A wafer robot's inner shaft runs in a magnetic fluid seal with a 0.12 mm gap, and only the seal's bearings may centre it. This piece ties the shaft's lower end to the drive carrier: rigid in rotation, soft sideways.

Datum: shaft axis and the carrier plate's underside; x points away from the reach motor. Sizes in mm.

- Shaft: Ø18, ends 25 below the plate. A 6 x 6 x 20 key faces +x, sunk 3.5 in the shaft, from 3 to 23 below the plate.
- Plate: M5 threads at (29, −26), (45, −26), (29, 8), (45, 8); Ø5 dowels stand 8 out at (37, −27) and (37, 9).
- Offset between shaft and carrier: up to 0.4, with under 50 N of side force.
- Torque: 65 N m when the carrier hits its end stop, without backlash.
- The shaft is gripped last, from the side.
- Room: columns Ø14 at (46.7, ±46.7), motor from x −30, 80 radius, 33 below the plate.
- Air; 150 a year.

Rigid in rotation and soft sideways calls for leaf springs, and I cut them from the same block as hub and foot, so no joint can slip. The block is milled from 7075-T6, the 2 mm gaps are wire-cut, the keyway is broached, and it is anodised.

Two leaves 49 mm long give way in y, and two of 38 mm in x. All are 1.2 mm thick and 24 high, which makes about 50 and 110 N/mm. An offset of 0.4 mm thus costs at most 44 N.

Torque only pushes and pulls the leaves. The short pair lies 34.8 mm apart: 65,000 / 34.8 / (1.2 x 24) = 65 MPa. Bending by 0.4 mm adds about 72 MPa.

The hub is slit, and two M5 screws pinch it onto the shaft to remove backlash. If it slips, the key presses with 65 / 0.01025 = 6300 N on 14 x 2.5 mm, or 180 MPa, a good reason for the strong alloy.

The foot stands 1 mm proud, so the leaves clear the plate. A round hole and a slot fit its dowels.

The model, in OpenSCAD:

```openscad
/*
Shaft clamp. A slit and keyed hub for the inner shaft, tied to its dowelled foot by two pairs of leaves at right angles. They carry torque as push and pull,
65 MPa at the turn stop, but yield sideways at 50 and 110 N/mm, so that the seal's bearings alone centre the shaft.
z = 0 is the shaft's lower end, and z points up; the carrier plate's underside lies on z = 25.
*/

$fn = 96;
eps = 0.01;

CLEAR_M5 = 5.5;
SLIP = 0.02;  // play of a dowel in its hole, on the diameter
LEAD_IN = 0.5;
NOTCH_R = 5.5;
CLAMP_H = 24;
CLAMP_PAD = 1;
CLAMP_W = 36;
CLAMP_SPAN = 72;
CLAMP_SLIT = 1.5;
CLAMP_SLOT_Z = 16;
CLAMP_SLOT_PLAY = 0.04;
CLAMP_HUB = [-23, 17];
CLAMP_EARS = [-6, 8];
CLAMP_BAR = [57, 73];
SHORT_LEAVES = [-21, 17];
LEAF_T = 1.2;
LEAF_GAP = 2;
LEAF_ROOT = 0.9;
CLAMP_FOOT_X = (CLAMP_HUB[1] + CLAMP_BAR[0]) / 2;
CLAMP_FOOT_Y = -9;
CLAMP_SCREWS = [for (i = [-1, 1], j = [-1, 1]) [CLAMP_FOOT_X + i * 8, CLAMP_FOOT_Y + j * 17]];
CLAMP_DOWELS = [for (j = [-1, 1]) [CLAMP_FOOT_X, CLAMP_FOOT_Y + j * 18]];
PINCH_X = -16;
PINCH_Z = [6.5, 17.5];
KEY_W = 6;
KEY_HUB = 2.8;
INNER_END_D = 18;

module round_outer(r) {
    offset(r = r) offset(delta = -r) children();
}

module round_inner(r) {
    offset(r = -r) offset(delta = r) children();
}

// Goes down from the origin and opens both ends.
module drill(d, depth) {
    translate([0, 0, -depth - eps])
        cylinder(d = d, h = depth + 2 * eps);
}

module lead_in(d, size = LEAD_IN) {
    translate([0, 0, -size])
        cylinder(r1 = d / 2, r2 = d / 2 + size + eps, h = size + eps);
}

// A bored or reamed hole with a lead-in.
module seat(d, depth) {
    drill(d, depth);
    lead_in(d);
}

// Lies at that angle to x, so that the dowel only holds across it.
module dowel_slot(d, angle = 0, play = SLIP) {
    rotate(angle)
        hull()
            for (i = [-1, 1])
                translate([i * (1 - play) / 2, 0])
                    circle(d = d + play);
}

module clamp_outline() {
    hub = CLAMP_W / 2;
    ear = CLAMP_SPAN / 2;
    half = [
        [CLAMP_BAR[1], hub],
        [(CLAMP_BAR[0] + CLAMP_BAR[1]) / 2, ear],
        [CLAMP_EARS[0], ear],
        [CLAMP_EARS[0], hub],
        [CLAMP_HUB[0], hub]
    ];
    round_inner(NOTCH_R)
        polygon(concat(half, [for (i = [len(half) - 1 : -1 : 0]) [half[i][0], -half[i][1]]]));
}

// The two cuts that free the leaves: round the middle frame, and round the foot.
module clamp_gaps() {
    hub = CLAMP_W / 2;
    long = CLAMP_SPAN / 2 - LEAF_T;
    frame = CLAMP_SPAN / 2 - LEAF_T - LEAF_GAP;
    ear = CLAMP_EARS[1];
    nose = CLAMP_HUB[1];
    bar = CLAMP_BAR[0];
    low = SHORT_LEAVES[0];
    high = SHORT_LEAVES[1];
    near = nose + LEAF_GAP + LEAF_T;
    far = bar - LEAF_GAP - LEAF_T;

    round_inner(LEAF_ROOT) round_outer(LEAF_ROOT)
        polygon([
            [ear, hub], [nose, hub], [nose, -hub], [ear, -hub],
            [ear, -long], [bar, -long], [bar, high], [bar - LEAF_GAP, high],
            [bar - LEAF_GAP, -frame], [nose + LEAF_GAP, -frame],
            [nose + LEAF_GAP, frame], [bar, frame], [bar, long], [ear, long]
        ]);
    round_inner(LEAF_ROOT) round_outer(LEAF_ROOT)
        polygon([
            [near, low], [near + LEAF_GAP, low],
            [near + LEAF_GAP, high - LEAF_GAP], [far - LEAF_GAP, high - LEAF_GAP],
            [far - LEAF_GAP, low], [far, low], [far, high], [near, high]
        ]);
}

module clamp_pad() {
    low = LEAF_T + LEAF_GAP - CLAMP_SPAN / 2;
    high = SHORT_LEAVES[1] - LEAF_GAP;
    translate([CLAMP_FOOT_X, (low + high) / 2])
        round_outer(LEAF_ROOT)
            square([CLAMP_BAR[0] - CLAMP_HUB[1] - 2 * LEAF_T - 4 * LEAF_GAP, high - low], center = true);
}

module clamp_body() {
    difference() {
        linear_extrude(CLAMP_H)
            difference() {
                clamp_outline();
                translate([0, -KEY_W / 2])
                    square([INNER_END_D / 2 + KEY_HUB, KEY_W]);
                translate([CLAMP_HUB[0] - eps, -CLAMP_SLIT / 2])
                    square([-CLAMP_HUB[0] + 2 * eps, CLAMP_SLIT]);
            }
        translate([0, 0, -eps])
            linear_extrude(CLAMP_H + 2 * eps)
                clamp_gaps();
    }
    translate([0, 0, CLAMP_H])
        linear_extrude(CLAMP_PAD)
            clamp_pad();
}

module clamp() {
    difference() {
        clamp_body();

        translate([0, 0, CLAMP_H])
            seat(INNER_END_D, CLAMP_H);

        for (p = CLAMP_SCREWS)
            translate([p[0], p[1], CLAMP_H + CLAMP_PAD])
                drill(CLEAR_M5, CLAMP_H + CLAMP_PAD);

        translate([CLAMP_DOWELS[0][0], CLAMP_DOWELS[0][1], CLAMP_H + CLAMP_PAD])
            drill(5 + SLIP, CLAMP_H + CLAMP_PAD);
        translate([CLAMP_DOWELS[1][0], CLAMP_DOWELS[1][1], CLAMP_SLOT_Z])
            linear_extrude(CLAMP_H)
                dowel_slot(5, 90, CLAMP_SLOT_PLAY);

        for (z = PINCH_Z)
            translate([PINCH_X, -CLAMP_W / 2, z])
                rotate([90, 0, 0]) {
                    drill(5, CLAMP_W);  // M5
                    drill(CLEAR_M5, CLAMP_W / 2);
                }
    }
}

clamp();
```
